A companion robot shows its eyes and mouth on a flat colour display, and this is the window in front of it. It should look like one dark, gently curved face when the display is off, and let the picture through when it is on. It sits in an opening of the head 75.6 mm wide and 54.1 mm high, whose four sides are shallow arcs of 260 mm radius and whose corners have a radius of 10.3 mm. Behind it, a black frame bowed about an upright axis to a radius of 198.5 mm carries its border and is glued to it. Fingers will press on it and hosts will wipe it daily. The yearly need is 20.

The frame curves one way only, so a flat blank can be wrapped onto it. I cut the blank by laser from smoked acrylic and drape it hot over a form. That needs only a simple form, which suits twenty pieces. The smoke tint hides the dark display and its frame, while the lit pixels still show.

The sheet is 1.5 mm thick. With its inner face on the frame's 198.5 mm radius, the outer face has a radius of 200 mm, and the sides lie about 3.5 mm behind the middle. The frame backs the border, so a pressing finger bends only the part over the picture.

The finished outline is 75 × 53.5 mm, with the opening's own arcs, and corners of 10 mm about the same centres as the opening's. That leaves 0.3 mm all round for the paint and for small errors in the bend. There are no holes or clips to spoil the face; glue holds it.

The model, in CadQuery:

```python
"""Face window. Smoked acrylic, bent hot about an upright axis."""

import math

import cadquery as cq

HEAD_Y = 49
WINDOW_W, WINDOW_H, WINDOW_EDGE_R, WINDOW_CORNER_R = 75, 53.5, 260, 10
WINDOW_Y = -41
WINDOW_BOW_R = 200
WINDOW_T = 1.5


def window_outline():
    """The face: four shallow arcs with round corners."""
    r = WINDOW_EDGE_R
    w, h = WINDOW_W / 2, WINDOW_H / 2
    # the corner where the right and top arcs meet
    a, b = r - w, r - h
    d = math.hypot(a, b)
    reach = math.sqrt(r**2 - d**2 / 4)
    x = reach * b / d - a / 2
    y = reach * a / d - b / 2
    return (
        cq.Sketch()
        .arc((x, -y), (w, 0), (x, y))
        .arc((x, y), (0, h), (-x, y))
        .arc((-x, y), (-w, 0), (-x, -y))
        .arc((-x, -y), (0, -h), (x, -y))
        .assemble()
        .vertices()
        .fillet(WINDOW_CORNER_R)
        .reset()
    )


outline = cq.Workplane("XZ").placeSketch(window_outline()).extrude(HEAD_Y)

window = (
    cq.Workplane("XY", origin=(0, WINDOW_Y + WINDOW_BOW_R, -WINDOW_H))
    .circle(WINDOW_BOW_R)
    .circle(WINDOW_BOW_R - WINDOW_T)
    .extrude(2 * WINDOW_H)
    .intersect(outline)
)

result = window
```
